- Guard door over a 380 wide opening through which loaded pallets leave a robot cell. Open at 90°, it must leave the full width free at pallet height.
- Datum: x = 0 on the hinge-side jamb, x across the opening; y = 0 on the door's outer face, y inward; z from the floor.
- Pivot axis at x = −18, y = 16. Brackets above and below leave z = 243 to 2,265. Bushes of 12 mm pass through the door's ends into steel blocks welded inside them.
- Screw heads on the hinge post stand out to y = 39.8, at x = −25.
- Handle: M6 screws at x = 360, z = 1,051.7 and 1,444.3.
- Lock armature: M5 studs at x = 358, z = 1,218 and 1,282.
- Door stay: M5 studs at x = 141.5 and 183.5, z = 2,238.
- Two stiffeners: M5 studs at x = 12 and 328, four each from z = 354 at 600 pitch.
- 25 a year.

A hinge inside the opening would leave the open door in the pallet's way. With the pivot 18 mm behind the jamb, the door laps over the post: it runs from x = −36 to 376, 412 mm wide. Opened to 90°, its 30 mm depth lies between x = −34 and −4, wholly behind the jamb.

It is a pan of 1.9 mm DC01, 2,020 mm high, laser-cut and folded on all four sides. The flanges make a tall thin door stiff enough to handle, and the bolted stiffeners do the rest. Bends have a 4 mm inside radius.

Three flanges are 30 mm deep, but the one at the hinge is 25. As the door opens, that flange's edge swings inward past the screw heads on the post. At 25 mm it clears them by almost 4 mm; at 30 only 1 mm would be left.

The end flanges have 12.5 mm holes, so the bushes' sideways load doesn't bear on the edge of the thin sheet. The stud holes are 5 mm, for pressed-in studs.

The model, in build123d:

```python
"""Loading door."""

from collections import namedtuple
from build123d import *

UP = (0, 0, 1)
LEFT = (-1, 0, 0)
RIGHT = (1, 0, 0)
FRONT = (0, -1, 0)
BACK = (0, 1, 0)
CENTRE = [(0, 0)]


def grid(us, vs):
    return [(u, v) for u in us for v in vs]


def row(first, pitch, count):
    return [first + pitch * k for k in range(count)]


def about(centres, points):
    return [(u + du, v + dv) for u, v in centres for du, dv in points]


T2 = 1.9
T13 = 12.7
CLEAR = {3: 3.4, 4: 4.5, 5: 5.5, 6: 6.6, 8: 9, 10: 11, 12: 13.5}  # ISO 273 medium
LONG_BEND = 4  # inside radius of the full-height panels and doors
JAMB_L = -356
JAMB_R = 338
DOOR_Z = 244
DOOR_TOP = 2264
DOOR_D = 30
DOOR_GAP = 4
DOOR_BORDER = 59
DOOR_SPAN, LOADING_SPAN = JAMB_R - JAMB_L, 380  # between the jambs
WINDOW_X, WINDOW_Z = (DOOR_GAP + DOOR_BORDER, DOOR_SPAN - DOOR_GAP - DOOR_BORDER), (DOOR_Z + DOOR_BORDER, DOOR_TOP - DOOR_BORDER)
STAY_Z = 2246.5
STAY_PIN = (200, 16)
Hang = namedtuple("Hang", "lap opens shoe side")  # a door's lap over its hinge post, its opening, the shift of its stay's shoe that stops it there, and the side of its pins' set screws
LOADING_HANG = Hang(40, 90, -37.5, LEFT)
STAY_STUDS = grid((STAY_PIN[0] - 21, STAY_PIN[0] + 21), [STAY_Z - 8.5])
BUSH_D = 12
PIVOT = (22, 16)
STUD_IN = 52
STUDS_Z = row(-900, 600, 4)
LOADING_HEEL = 25
DOOR_MIDDLE = (DOOR_Z + DOOR_TOP) / 2
HANDLE_Z = 1058
HANDLE_L = 380
HANDLE_IN = 20
HANDLE_ARMS = (HANDLE_Z - T13 / 2, HANDLE_Z + HANDLE_L + T13 / 2)
LOCK_Z = 1250
LOCK_IN = 22
TONGUE_STUDS = (-32, 32)
CUT = Mode.SUBTRACT
HANG = (Align.CENTER, Align.CENTER, Align.MAX)


def spots(way, level, points=CENTRE):
    """Places on a face that looks that way at that level; the points give the other two coordinates in the order x, y, z."""
    k = [abs(v) for v in way].index(1)
    return [Plane((*p[:k], level, *p[k:]), x_dir=RIGHT if k else BACK, z_dir=way).location for p in points]


def across(y):
    """The upright plane at y, drawn in x and z; it looks outward, to -y."""
    return Plane.XZ.offset(-y)


def block(xs, ys, zs, mode=Mode.ADD):
    with Locations((sum(xs) / 2, sum(ys) / 2, sum(zs) / 2)):
        Box(*(abs(b - a) for a, b in (xs, ys, zs)), mode=mode)


def pad(plane, us, vs, height, radius=0, mode=Mode.ADD):
    """A rectangle with round corners, raised or sunk."""
    with BuildSketch(plane) as sketch, Locations((sum(us) / 2, sum(vs) / 2)):
        Rectangle(us[1] - us[0], vs[1] - vs[0])
        if radius:
            fillet(sketch.vertices(), radius)
    extrude(sketch.sketch, height, dir=plane.z_dir, mode=mode)


def holes(where, d, depth):
    with Locations(*where):
        Cylinder(d / 2, depth, align=HANG, mode=CUT)


def folded(plane, path, t, length, radius=None):
    """Sheet that lies to the left of a path, bent at its corners; the inside radius is one thickness unless given."""
    path, radius = [Vector(p) for p in path], radius or t
    ways = [(b - a).normalized() for a, b in zip(path, path[1:])]
    lefts = [Vector(-w.Y, w.X) for w in ways]
    other = [p + (a + b) * (t / (1 + a.dot(b))) for p, a, b in zip(path, lefts[:1] + lefts, lefts + lefts[-1:])]
    with BuildSketch(plane) as section:
        Polygon(*path, *other[::-1], align=None)
        for p, q, a, b in zip(path[1:], other[1:], ways, ways[1:]):
            outside, inside = (p, q) if a.cross(b).Z > 0 else (q, p)
            fillet(section.vertices().sort_by_distance(inside)[0], radius)
            fillet(section.vertices().sort_by_distance(outside)[0], radius + t)
    extrude(section.sketch, length, dir=plane.z_dir)


def pan(xs, zs, t, left, right, bottom, top, radius=None):
    """A panel with its face at y = 0, and flanges of these depths folded back; 0 leaves an edge plain."""
    (x0, x1), (z0, z1), bend = xs, zs, t + (radius or t)
    a, b, c, d = x0 + bend * bool(left), x1 - bend * bool(right), z0 + bend * bool(bottom), z1 - bend * bool(top)
    block((a, b), (0, t), (c, d))
    if left:
        folded(Plane.XY.offset(c), [(x0, left), (x0, 0), (a + t, 0)], t, d - c, radius)
    if right:
        folded(Plane.XY.offset(c), [(b - t, 0), (x1, 0), (x1, right)], t, d - c, radius)
    if bottom:
        folded(Plane.YZ.offset(a), [(0, c + t), (0, z0), (bottom, z0)], t, b - a, radius)
    if top:
        folded(Plane.YZ.offset(a), [(top, z1), (0, z1), (0, d - t)], t, b - a, radius)


def tongue_studs(span):
    return about([(span - LOCK_IN, LOCK_Z)], grid([0], TONGUE_STUDS))


def stiffener_studs(span, hang):
    return about([(0, DOOR_MIDDLE)], grid((STUD_IN - hang.lap, span - STUD_IN), STUDS_Z))


def stay_studs(hang):
    return about([(hang.shoe, 0)], STAY_STUDS)


def pivot(hang):
    return PIVOT[0] - hang.lap, PIVOT[1]


span = LOADING_SPAN
hang = LOADING_HANG
heel = LOADING_HEEL
glazed = False

with BuildPart() as part:
    pan((DOOR_GAP - hang.lap, span - DOOR_GAP), (DOOR_Z, DOOR_TOP), T2, heel, *[DOOR_D] * 3, LONG_BEND)
    holes(spots(UP, DOOR_TOP, [pivot(hang)]), BUSH_D + 0.5, DOOR_TOP)
    holes(spots(FRONT, 0, grid([span - HANDLE_IN], HANDLE_ARMS)), CLEAR[6], T2)
    holes(spots(FRONT, 0, tongue_studs(span) + stiffener_studs(span, hang) + stay_studs(hang)), 5, T2)
    if glazed:
        pad(across(T2), WINDOW_X, WINDOW_Z, T2, 2, CUT)

result = part.part
```
